This piece passes a nut's push to a link in the finger and thumb drives of a prosthetic hand. 1,000 a year.

Datum: the M4 lead screw's axis, and the height of the link's pin.

- Two hardened 2.5 mm guide rods run parallel to the screw, 4.6 mm in front of it and 3.9 mm to each side.
- The link's 2 mm cross pin sits 8 mm in front. Links are 1.5 or 2 mm thick. A finger's leaves upward and pulls; the thumb's leaves downward and is pushed. Both force the pin upward.
- The nut pushes down with a 6 mm round face, 5.25 mm above the pin. Its flange overhangs the rods 1.25 mm higher.
- A return spring, 7.1 mm outside, surrounds the screw, centred 0.25 mm in front of it. It pushes up at 2.75 mm above the pin.
- The housing's opening runs from 3.5 mm behind the screw to 10.3 mm in front. At the bottom of the 11.1 mm stroke its floor is 8.5 mm below the pin.

Worst pull at the pin: 1,070 N. Greased, and it must not jam.

The link's force runs 8 mm beside the push, so jamming on the rods is the main risk. Long guides answer it: two sleeves of 14.3 mm, from 8 mm below the pin to 6.3 mm above. With greased friction of 0.1 the rods take 2 × 0.1 × 8 / 14.3 = 11% of the force. The sleeves end 0.2 mm under the nut's flange and 0.5 mm above the floor.

Phosphor bronze runs well on hardened rods. The piece is milled, with both guide holes reamed to 2.53 mm before the sleeves are cut free, while the block is still stiff.

The body between the sleeves carries the rest. A 2.5 mm roof takes the nut above and the spring below, with a 4.4 mm hole that clears the screw. The spring's pocket is 7.4 mm across and open at the back. A 2.5 mm slot in front takes either link, and the cross pin is pressed through both its cheeks.

The part in CadQuery (millimetres):

```python
"""Slider. Its two long sleeves take the moment of the link's force, which runs beside the screw."""

import math
import cadquery as cq

PIN_D = 2
PRESS = 0.02
RUN = 0.03
RODS = [(-3.9, 4.6), (3.9, 4.6)]
ROD_D = 2.5
SCREW_D = 4
NUT_H = 4
NUT_FLANGE = 1.5
NUT_BOSS = (NUT_H - NUT_FLANGE) / 2
SLIDER_FOOT, SLIDER_TOP, SLIDER_FRONT, SLIDER_PIN_Y, SLIDER_PIN_L, CLEVIS_Y = -3, 4 + NUT_BOSS, 10, 8, 8, 6.5
EAR_R, EARS = 2.1, (-8, 6.3)  # the slider's sleeves on the rods: radius, from and to
SPRING_POCKET = (7.4, SLIDER_TOP - 2.5)
SPRING_Y, SPRING_ROOF_R = 0.25, 3.4  # it stands midway between the housing's back and the slider's sleeves
STRUT_SLOT = 2.5


def outline(plane, *rounds):
    """A closed wire of arcs and their tangents, anticlockwise round (x, y, radius)."""
    out = []
    for (ax, ay, ra), (bx, by, rb) in zip(rounds, rounds[1:] + rounds[:1]):
        out.append(math.atan2(by - ay, bx - ax) - math.acos((ra - rb) / math.hypot(bx - ax, by - ay)))
    for k, (x, y, r) in enumerate(rounds):
        swept = (out[k] - out[k - 1]) % (2 * math.pi)
        start, middle, end = (
            (x + r * math.cos(out[k - 1] + swept * f), y + r * math.sin(out[k - 1] + swept * f)) for f in (0, 0.5, 1)
        )
        plane = plane.lineTo(*start) if k else plane.moveTo(*start)
        plane = plane.threePointArc(middle, end)
    return plane.close()


def rider_plan(plane, back, *front):
    """Round the screw and both rods."""
    left, right = ((x, y, EAR_R) for x, y in RODS)
    return outline(plane, back, right, *front, left)


def spring_pocket(plane):
    """A round roof with flanks at 45 degrees, open to the back."""
    r = SPRING_POCKET[0] / 2
    t = r * math.sqrt(0.5)
    return (
        plane.moveTo(t, SPRING_Y + t)
        .threePointArc((0, SPRING_Y + r), (-t, SPRING_Y + t))
        .line(-r, -r)
        .line(0, -r)
        .line(2 * (t + r), 0)
        .line(0, r)
        .close()
    )


low, high = EARS
foot = cq.Workplane("XY", origin=(0, 0, SLIDER_FOOT))

slider = rider_plan(
    foot,
    (0, SPRING_Y, SPRING_ROOF_R),
    *((side * (SLIDER_PIN_L / 2 - 1), SLIDER_FRONT - 1, 1) for side in (1, -1)),
).extrude(SLIDER_TOP - SLIDER_FOOT)

sleeves = cq.Workplane("XY", origin=(0, 0, low)).pushPoints(RODS).circle(EAR_R).extrude(high - low)
slider = slider.union(sleeves)

slot_l = SLIDER_FRONT + 2 - CLEVIS_Y
strut_slot = (
    cq.Workplane("XY")
    .center(0, CLEVIS_Y + slot_l / 2)
    .slot2D(slot_l + STRUT_SLOT, STRUT_SLOT, 90)
    .extrude(SLIDER_TOP, both=True)
)
slider = slider.cut(strut_slot)

slider = slider.cut(spring_pocket(foot).extrude(SPRING_POCKET[1] - SLIDER_FOOT))

screw_hole = cq.Workplane("XY").circle((SCREW_D + 0.4) / 2).extrude(SLIDER_TOP)
rod_holes = cq.Workplane("XY", origin=(0, 0, low)).pushPoints(RODS).circle((ROD_D + RUN) / 2).extrude(high - low)
pin_hole = cq.Workplane("YZ").center(SLIDER_PIN_Y, 0).circle((PIN_D - PRESS) / 2).extrude(20, both=True)
slider = slider.cut(screw_hole).cut(rod_holes).cut(pin_hole)

result = slider
```
